- Carries a lawn sprinkler's water motor and swinging spray tube on the grass; 200,000 a year, outdoors.
- Datum: tube axis, 32 mm above the lawn, midway between two mounting screws. Distances run along the tube.
- At 0: two 3.5 x 16 screws, 46 mm apart, driven upward through 3.8 mm ears whose tops are 1.9 mm above the axis.
- At -7: inlet plate, rounded on top, radius 16.
- From -11 to 7: inlet barrel, radius 11.7.
- 7 to 29: setting rings, radius 27. Two tabs, 21 mm wide, reach radius 38 and swing to 56° either side of upright.
- 29 to 78: motor, radius up to 27.
- 79 to 354: tube, 17 mm; its jets swing 60° each way. An end plug, radius 10, reaches 370.
- 348.5 to 358.5: bearing, pushed in from outside. Round below (radius 18.6), top 24.1 above the axis, with a 5 mm hook underneath.
- The motor and tube enter from below, tilted 14°.
- Jets push back with 10 N; the hose pulls 50 N.
- Within 145 mm wide, 80 mm high.

The frame must be wide, light and open underneath, so it is one hollow shell with walls of about 2.6 mm. UV-stabilised PP suits the weather and is injection moulded: the cavity forms what shows, the core the underside, and one slide the tunnel for the bearing.

At 60° the jets push 8.7 N sideways, 32 mm up, or 280 Nmm. Their 5 N downward alone resists with about 315 Nmm on the 63 mm half width, before any weight is counted.

Two low rails leave the jets a clear path. Ribs every 28 mm, 1.3 mm thick at their lower edge, tie each rail's walls together. The hood is notched from below for the motor, and a trough across its top gives the tabs room to swing.

The tunnel is far wider than the tube, so the tube can enter tilted. A 0.7 mm ledge stops the bearing, and a window below catches its hook. Each screw gets 12 mm of grip in a boss with a 2.85 mm pilot hole.

The part in build123d (millimetres):

```python
"""Frame. z = 0 is the lawn; the datum, on the tube's axis midway between the screws, is at x = 224, z = 32, and distances from it run toward -x."""

from functools import cache
from math import cos, hypot, radians, sin, tan
from build123d import *

DRAFT = tan(radians(0.6))
AXIS_Z, MOTOR_X = 32, 194.5  # the tube's axis above the lawn; the outer face of the motor's floor
WALL = 2.6
HULL = [(-151, 11, 43, 3), (-150, 26, 52, 3), (-146, 40, 57.5, 2), (-138.5, 51, 59.5, 1), (-126, 59, 59.5, 1), (-108, 62.5, 60.5, 0), (-88, 63, 61.5, 0),
        (-60, 63, 61.5, 0), (-25, 63.5, 61, 0), (15, 64, 60.5, 0), (55, 64, 60.5, 0), (90, 63.5, 63, 0), (125, 63, 67, 0), (155, 63, 70, 0),
        (180, 63, 70.5, 0), (198, 62, 69.5, 0), (212, 58.5, 68, 0), (223.5, 51.5, 65.5, -1), (230.5, 41, 62.5, -1.5), (234, 29, 58, -2), (236, 14, 50, -2.5)]  # x, half width, height, lean
HULL_SINK = 5  # the oval sections are centred below the lawn, which gives the rim its draft
SADDLE = [(-138, 79, 26), (-122, 61, 25), (-114, 52.5, 23.5), (-106, 42.5, 17.5), (-98, 35, 7), (-86, 32.5, 0), (-50, 34.5, 0), (15, 37.5, 0),
          (80, 35, 0), (128, 31.5, 0), (142, 32, 0), (151, 38, 0), (158, 49.5, 0), (178, 84, 0)]  # top of the rails: x, height, fall to the sides
OPENING = [(-115.5, 0), (-114.5, 20), (-111.5, 34), (-102, 41), (-88, 41.5), (-65, 40), (-30, 38), (20, 36.5), (70, 38), (115, 41), (142, 43), (154, 38), (159, 24), (161, 0)]
SKIRT_Z = 14  # lower edge of the wall round the opening
WINDOW_X, WINDOW_L, SILL_Z, SILL_RISE = 206, 24.5, 42.8, 0.1
TAB_SLOT = 65  # the sills stop short of the rings so that the tabs pass from below
RECESS_R = 18
RECESS_TOP = 23.5
RECESS_X = -124.5
BEARING_L, LEDGE, HOOK_W = 10, 0.7, 6
ARCH_R = 16.5
RIB_XS, RIB = range(-90, 136, 28), 1.3
SCREW_X, SCREW_Y, BOSS_D, PILOT_D, PILOT_L = 224, 23, 7.4, 2.85, 19
MOTOR_R = 24.5
SEAM_R = 27
NOTCH_TIP = 10.9
EAR_T = 3.8


def polar(r, angle):
    return r * cos(radians(angle)), r * sin(radians(angle))


def turned(*outline, radii=()):
    """A solid of revolution about z from (r, z) corners; radii: (corner number, radius)."""
    with BuildPart() as body:
        with BuildSketch(Plane.XZ) as section:
            Polygon(*outline, align=None)
            for corner, radius in radii:
                fillet(section.vertices().sort_by_distance((*outline[corner], 0))[0], radius)
        revolve(axis=Axis.Z)
    return body.part


def post(d, z0, z1, slope=-DRAFT):
    """A round post or hole, d across at z0, drafted toward z1."""
    return turned((0, z0), (d / 2, z0), (d / 2 + slope * abs(z1 - z0), z1), (0, z1))


def hull(inset=0):
    """The frame's outer form, a long loaf with round ends; with inset, the room inside it."""
    middle, half = (HULL[0][0] + HULL[-1][0]) / 2, (HULL[-1][0] - HULL[0][0]) / 2
    with BuildPart() as body:
        for x, width, height, lean in HULL:
            with BuildSketch(Plane((middle + (x - middle) * (1 - inset / half), 0, 0), (0, 1, 0), (cos(radians(lean)), 0, -sin(radians(lean))))):
                with BuildLine():
                    a, b = width * (1 - inset / 63.5), (height + HULL_SINK) * (1 - inset / 68)
                    oval = Spline([(polar(a, angle)[0], polar(b, angle)[1] - HULL_SINK) for angle in range(0, 181, 15)], tangents=((0, 1), (0, -1)), tangent_scalars=(1, 1))
                    Line(oval @ 1, oval @ 0)
                make_face()
        loft()
        split(bisect_by=Plane.XY.offset(-inset))
    return body.part


def saddle(grow=0):
    """The scoop between bow and hood that leaves the tops of the rails."""
    steps = [hypot(b[0] - a[0], b[1] - a[1]) for a, b in zip(SADDLE, SADDLE[1:])]
    along = [sum(steps[:k]) for k in range(len(SADDLE))]
    with BuildPart() as body:
        for y in (70, 0, -70):
            line = Edge.make_spline([(x, z - fall * bool(y)) for x, z, fall in SADDLE], parameters=along)
            points = [Vector(x, z - fall * bool(y)) for x, z, fall in SADDLE]
            points = [p + line.tangent_at(p).rotate(Axis.Z, -90) * grow for p in points]
            with BuildSketch(Plane.XZ.offset(y)):
                with BuildLine():
                    add(Edge.make_spline(points, parameters=along))
                    Polyline(points[-1], (points[-1].X, 100), (points[0].X, 100), points[0])
                make_face()
        loft()
    return body.part


def opening(grow=0):
    """The long opening between the rails, with 3 degrees of draft."""
    outline = [(x, -y) for x, y in OPENING] + OPENING[-2::-1]
    middle, half = (OPENING[0][0] + OPENING[-1][0]) / 2, (OPENING[-1][0] - OPENING[0][0]) / 2
    with BuildPart() as body:
        for z in (SKIRT_Z, 80):
            out = grow + (z - AXIS_Z) * tan(radians(3))
            with BuildSketch(Plane.XY.offset(z)):
                with BuildLine():
                    Spline([(middle + (x - middle) * (1 + out / half), y * (1 + out / 40)) for x, y in outline], tangents=((0, -1), (0, -1)), tangent_scalars=(1, 1))
                make_face()
        loft(ruled=True)
    return body.part


def window(grow=0):
    """The trough across the hood in which the tabs stand; its sills slope inward."""
    with BuildPart() as body:
        for y in (70, 0, -70):
            sill = SILL_Z + SILL_RISE * abs(y) - grow
            with BuildSketch(Plane.XZ.offset(y)) as section:
                Polygon(*[(WINDOW_X + side * (WINDOW_L / 2 + grow + (z - 55) * tan(radians(2.2))), z) for side, z in ((-1, 80), (-1, sill), (1, sill), (1, 80))], align=None)
                fillet(section.vertices().group_by(Axis.Y)[0], 2 + grow)
        loft(ruled=True)
    return body.part


def arch(r, x0, x1, side=-1, reach=AXIS_Z + 3):
    """A round-ended notch about the tube's axis from x0 to x1, open downward (side -1) or upward, with draft."""
    with BuildPart() as body:
        with BuildSketch(Plane.YZ.offset(x0)):
            with Locations((0, AXIS_Z)):
                Circle(r)
            y, z = polar(r, 1.5)
            flare = y + reach * tan(radians(1.5))
            Polygon(*[(-y, AXIS_Z - side * z), (y, AXIS_Z - side * z), (flare, AXIS_Z + side * (reach - z)), (-flare, AXIS_Z + side * (reach - z))][::side], align=None)
        extrude(amount=x1 - x0)
    return body.part


def shield(grow, z0, z1):
    """The outline of the tunnel in the bow, grown by so much at z0 and drafted wider as z rises; z runs outward from the bearing's face."""
    with BuildPart() as body:
        for z in (z0, z1):
            r, top = (size + grow + (z - z0) * DRAFT for size in (RECESS_R, RECESS_TOP))
            with BuildSketch(Plane.XY.offset(z)):
                with BuildLine():
                    ThreePointArc((-r, 0), (0, -r), (r, 0))
                    Line((r, 0), (r, top - 3))
                    ThreePointArc((r, top - 3), (0, top), (-r, top - 3))
                    Line((-r, top - 3), (-r, 0))
                make_face()
        loft(ruled=True)
    return body.part


def tunnel():
    """Through the bow, with a ledge for the end bearing; the end plug is reached through it."""
    return BEARING * (shield(0, 0, -15) + shield(LEDGE, 0, 40))


@cache
def frame_outside():
    """All that is seen of the frame, still solid."""
    with BuildPart() as body:
        add(hull())
        add(saddle(), mode=Mode.SUBTRACT)
        fillet(body.edges(Select.NEW), 3)
        add(opening(), mode=Mode.SUBTRACT)
        fillet([e for e in body.edges(Select.NEW) if e.center().Z > SKIRT_Z + 5], 2)
        add(window(), mode=Mode.SUBTRACT)
        fillet(body.edges(Select.NEW), 1.2)
    return body.part


@cache
def frame_hollow():
    # The room under the frame with its notches, less ribs and screw bosses
    with BuildPart() as body:
        add(hull(WALL))
        for cut in (saddle(WALL), opening(WALL), window(WALL)):
            add(cut, mode=Mode.SUBTRACT)
        add(arch(RECESS_R + WALL + 0.4, -160, RECESS_X + 11, side=1), mode=Mode.SUBTRACT)
        with BuildSketch(Plane.XZ):
            with Locations(*[(x, SKIRT_Z + 0.5) for x in RIB_XS]):
                Polygon((-RIB / 2, 0), (RIB / 2, 0), (RIB / 2 + 25 * DRAFT, 25), (-RIB / 2 - 25 * DRAFT, 25), align=None)
        extrude(amount=70, both=True, mode=Mode.SUBTRACT)
        with Locations(*[(SCREW_X, y, AXIS_Z + EAR_T / 2) for y in (-SCREW_Y, SCREW_Y)]):
            add(post(BOSS_D, 0, 30, DRAFT), mode=Mode.SUBTRACT)
            add(post(PILOT_D, 0, PILOT_L, -0.009))
        add(arch(MOTOR_R + 1.5, 180, WINDOW_X))  # the motor comes in from below
        add(arch(SEAM_R, 150, 180))
        add(arch(NOTCH_TIP + 3, WINDOW_X, SCREW_X))
        add(arch(ARCH_R, SCREW_X + 4, 240))
        with BuildSketch(Plane.XY.offset(AXIS_Z - RECESS_R - WALL - 2)):  # a window for the bearing's hook
            with Locations((RECESS_X - BEARING_L + 2.3, 0)):
                Rectangle(5, HOOK_W + 1.2)
        extrude(amount=WALL + 3, taper=1)
        with BuildSketch(Plane.XY.offset(SILL_Z + SILL_RISE * TAB_SLOT / 2 + 1)):
            with Locations((WINDOW_X, 0)):
                Rectangle(WINDOW_L - 1, TAB_SLOT)
        extrude(amount=-10, taper=-1.5)
    return body.part


FIXED = Plane((MOTOR_X, 0, AXIS_Z), (0, -1, 0), (-1, 0, 0)).location
BEARING = FIXED * Pos(0, 0, MOTOR_X - RECESS_X)

with BuildPart() as frame:
    add(frame_outside())
    add(frame_hollow(), mode=Mode.SUBTRACT)
    add(tunnel(), mode=Mode.SUBTRACT)

result = frame.part
```
